Each gripper has two sliding jaws that carry the customer's fingers: 3,000 a year. Heights are from the guide's floor, lengths from the gripper's centre, jaw open.
- Guide: aluminium, walls 22.2 mm apart, 75.5 mm long. Three grooves a side at heights 2.5, 8 and 13.5, each 3.75 mm wide at the wall, 4.6 mm deep, 15° flanks.
- Drive: a hook with wings 17 mm wide and 4.9 mm thick on a web 7.4 mm wide and 4 mm long, leaning 38° from vertical. The web starts 14 mm out at height 9.3. The hook, 40 mm long, drops in from above with the jaw 4.8 mm further out.
- A lid at 22.8 covers the first 22 mm.
- Fingers: M6 at 44 and 68 mm, 10 mm centring seats, face at 25.
- A switch cam, 8 mm wide and 6.6 mm high, shifts 13 mm on an M3 spindle at height 4.7, between 53.9 and 74.5 mm. Its flag, at heights 0.4 to 1.5, passes under the jaw's end wall.

Travel is 13 mm inward. Loads: 2.8 kN pull on the fingers, 4.5 kN stopping blow through the hook. Greased.

Sliding under load and a repeated blow call for a hard skin on a tough core: 16MnCr5, milled soft, case hardened, then ground where it slides.

The jaw is 61.5 mm long, with three ribs a side over its whole length. The pull gives 2,800 / (6 × 61.5 × 3.3) = 2.3 MPa on the flanks on average. The flanks are relieved over their first 1.2 mm, so the grinding wheel runs out before the root.

The slanted T-slot leaves two 3.8 mm ledges behind the hook's wings. They close the jaw and also catch it at full opening, so their roots have a 1 mm radius. Above height 17 the slot's lip is cut back to 16 mm from the centre; with the jaw 4.8 mm out, the hook drops past it.

The top is stepped down to 22.3 over the inner part, 0.5 mm under the lid. The cam's pocket opens downward, and its spindle is reached from the jaw's end through an M4 thread that also takes a locking screw.

CAD program (CadQuery, mm):

```python
"""Base jaw, open. X runs out from the gripper's centre; Z = 0 lies 68 mm below the guide's floor."""

import cadquery as cq
from math import cos, radians, sin, tan

LEFT = (-1, 0, 0)
FRONT = (0, 1, 0)
DOWN = (0, 0, -1)
FOOT = (True, True, False)
LEAD = 0.3  # lead-in at the fingers' centring seats
DRILL_POINT = 140
WIDTH = 60
FLOOR_Z = 68
JAW_WIDTH, RIB_HEIGHT, RIB_ROOT, FLANK_ANGLE = 22, 4.5, 3.8, 15
RIB_PITCH, RIB_RELIEF = 5.5, 1.2  # the ground flanks run out before the rib's root
RIB_Z = [70.5 + k * RIB_PITCH for k in range(3)]
FLANK_PLAY = 0.035
RIB_LEAD = 1
JAW_INNER, JAW_STEP, JAW_OUTER = 13.5, 37, 75
JAW_BOTTOM_Z, JAW_STEP_Z, JAW_TOP_Z = FLOOR_Z + 0.2, 90.3, 93
LIP_X, LIP_Z = 16, 85  # the T-slot's upper lip is cut back, so that the hook's wing can drop onto the ledges
FINGER_PITCH = 24
FINGER_X = [44 + k * FINGER_PITCH for k in range(2)]
SLEEVE_D = 10
SLEEVE_SEAT = 3.5
RAMP_ANGLE = 38
HEAD_WIDTH = 17
HEAD_HEIGHT = 13
HEAD_Z = JAW_STEP_Z - HEAD_HEIGHT
HUB_X, WEB, WEB_FILLET, LEDGE, WING = 14, 7.4, 0.5, 4, 5
HOOK_PLAY = 0.2
WING_SLOT, WEB_SLOT = HEAD_WIDTH + 2 * HOOK_PLAY, WEB + 2 * WEB_FILLET
ROOT_FILLET = 1  # at the roots of the jaw's lip and ledges, which stop jaw and finger at every full opening
RAMP = cq.Plane((HUB_X, 0, HEAD_Z), xDir=FRONT, normal=(cos(radians(RAMP_ANGLE)), 0, sin(radians(RAMP_ANGLE))))
ACROSS_RAMP = cq.Plane(RAMP.origin, xDir=RAMP.zDir, normal=RAMP.yDir)
CAM_WIDTH = 8
CAM_HEIGHT = 6.6
CAM_PLAY = 0.2
CAM_Z = 68.4
CAM_POCKET_X, CAM_POCKET_CORNER, CAM_SLOT_Z, CAM_ROOF_Z = (53.5, 71), 2.2, 69.7, CAM_Z + CAM_HEIGHT + CAM_PLAY
CAM_POCKET = (CAM_POCKET_X[1] - CAM_POCKET_X[0], CAM_WIDTH + CAM_PLAY)
SPINDLE_Z, SPINDLE_LENGTH, SPINDLE_TIP, CAM_SCREW_LENGTH = 72.7, 20, 2.3, 3


class Holes:
    """Like holes: where they open, the way they run in, and their full diameter's depth. With a pitch they are tapped."""

    def __init__(self, mouths, way, d, depth, pitch=0, flat=False, lead=0):
        self.mouths = mouths
        self.way = way
        self.d = d
        self.depth = depth
        self.pitch = pitch
        self.flat = flat
        self.lead = lead

    @property
    def core(self):
        return round(self.d - self.pitch, 1) if self.pitch else self.d

    @property
    def core_depth(self):
        return self.depth + 2 * self.pitch


FINGER_SEATS = Holes([(x, 0, JAW_TOP_Z) for x in FINGER_X], DOWN, SLEEVE_D, SLEEVE_SEAT, flat=True, lead=LEAD)  # 10 H7
FINGER_THREADS = Holes(FINGER_SEATS.mouths, DOWN, 6, 15, 1, flat=True)
LOCK_THREAD = Holes([(JAW_OUTER, 0, SPINDLE_Z)], LEFT, 4, 5.5, 0.7, lead=0.1)
SPINDLE_SINK = (LOCK_THREAD.core - SPINDLE_TIP) / 2 / tan(radians(DRILL_POINT / 2))  # the spindle's tip centres in the drill's cone
SPINDLE_SEAT = Holes(LOCK_THREAD.mouths, LEFT, LOCK_THREAD.core, round(CAM_SCREW_LENGTH + SPINDLE_LENGTH - SPINDLE_SINK, 2))


def sink(body, *sets):
    """Cuts sets of holes from a body."""
    for holes in sets:
        r = holes.core / 2
        # Half the hole's section: (radius, depth)
        section = [(0, 0), (holes.d / 2 + holes.lead, 0)]
        if holes.lead:
            section.append((holes.d / 2, holes.lead))
        if holes.pitch:
            section += [(holes.d / 2, holes.depth), (r, holes.depth)]
        point = 0 if holes.flat else r / tan(radians(DRILL_POINT / 2))
        section += [(r, holes.core_depth), (0, holes.core_depth + point)]
        normal = cq.Vector(FRONT).cross(cq.Vector(holes.way))
        for mouth in holes.mouths:
            plane = cq.Plane(mouth, xDir=FRONT, normal=normal)
            body = body.cut(cq.Workplane(plane).polyline(section).close().revolve(360, (0, 0), (0, 1)))
    return body


def rib_half(y, play=0.0):
    """Half a rib's thickness at y from the middle plane."""
    return RIB_ROOT / 2 - play - (y - JAW_WIDTH / 2) * tan(radians(FLANK_ANGLE))


def guide_section(wall, tip, bottom, top, play=0.0, relief=0.0):
    """The corners (y, z) of a section with three ribs a side."""
    flank = [(y, rib_half(max(y, wall + relief), play)) for y in sorted({wall, wall + relief, tip})]
    half = [(wall, bottom)]
    for z in RIB_Z:
        half += [(y, z - h) for y, h in flank] + [(y, z + h) for y, h in reversed(flank)]
    half.append((wall, top))
    return half + [(-y, z) for y, z in reversed(half)]


jaw = (
    cq.Workplane("YZ", origin=(JAW_INNER, 0, 0))
    .polyline(guide_section(JAW_WIDTH / 2, JAW_WIDTH / 2 + RIB_HEIGHT, JAW_BOTTOM_Z, JAW_TOP_Z, FLANK_PLAY, RIB_RELIEF))
    .close()
    .extrude(JAW_OUTER - JAW_INNER)
)
jaw = jaw.intersect(
    cq.Workplane(origin=((JAW_INNER + JAW_OUTER) / 2, 0, 0))
    .box(JAW_OUTER - JAW_INNER, JAW_WIDTH + 2 * RIB_HEIGHT, JAW_TOP_Z, centered=FOOT)
    .edges("|Z")
    .chamfer(RIB_LEAD)
)
jaw = jaw.cut(
    cq.Workplane(origin=(0, 0, JAW_STEP_Z)).box(2 * JAW_STEP, WIDTH, JAW_TOP_Z - JAW_STEP_Z, centered=FOOT)
)
jaw = jaw.cut(
    cq.Workplane(origin=(0, 0, LIP_Z))
    .box(2 * LIP_X, WIDTH, JAW_TOP_Z - LIP_Z, centered=FOOT)
    .edges("|Y")
    .fillet(ROOT_FILLET)
)

# The slanted T-slot: room for the hook's hub, its web and its wing
for width, start, depth in ((WING_SLOT, HOOK_PLAY, -HUB_X), (WEB_SLOT, 0, LEDGE)):
    jaw = jaw.cut(cq.Workplane(RAMP).workplane(offset=start).rect(width, WIDTH).extrude(depth))
slot = cq.Sketch().rect(WING, WING_SLOT).vertices("<X").fillet(ROOT_FILLET)
jaw = jaw.cut(
    cq.Workplane(ACROSS_RAMP).center(LEDGE + WING / 2, 0).placeSketch(slot).extrude(WIDTH / 2, both=True)
)

# The switch cam's pocket, and the slot for its flag
jaw = jaw.cut(
    cq.Workplane(origin=(sum(CAM_POCKET_X) / 2, 0, JAW_BOTTOM_Z))
    .box(*CAM_POCKET, CAM_ROOF_Z - JAW_BOTTOM_Z, centered=FOOT)
    .edges("|Z")
    .fillet(CAM_POCKET_CORNER)
)
jaw = jaw.cut(
    cq.Workplane(origin=(JAW_OUTER, 0, JAW_BOTTOM_Z)).box(*CAM_POCKET, CAM_SLOT_Z - JAW_BOTTOM_Z, centered=FOOT)
)
jaw = sink(jaw, FINGER_THREADS, FINGER_SEATS, SPINDLE_SEAT, LOCK_THREAD)

result = jaw
```
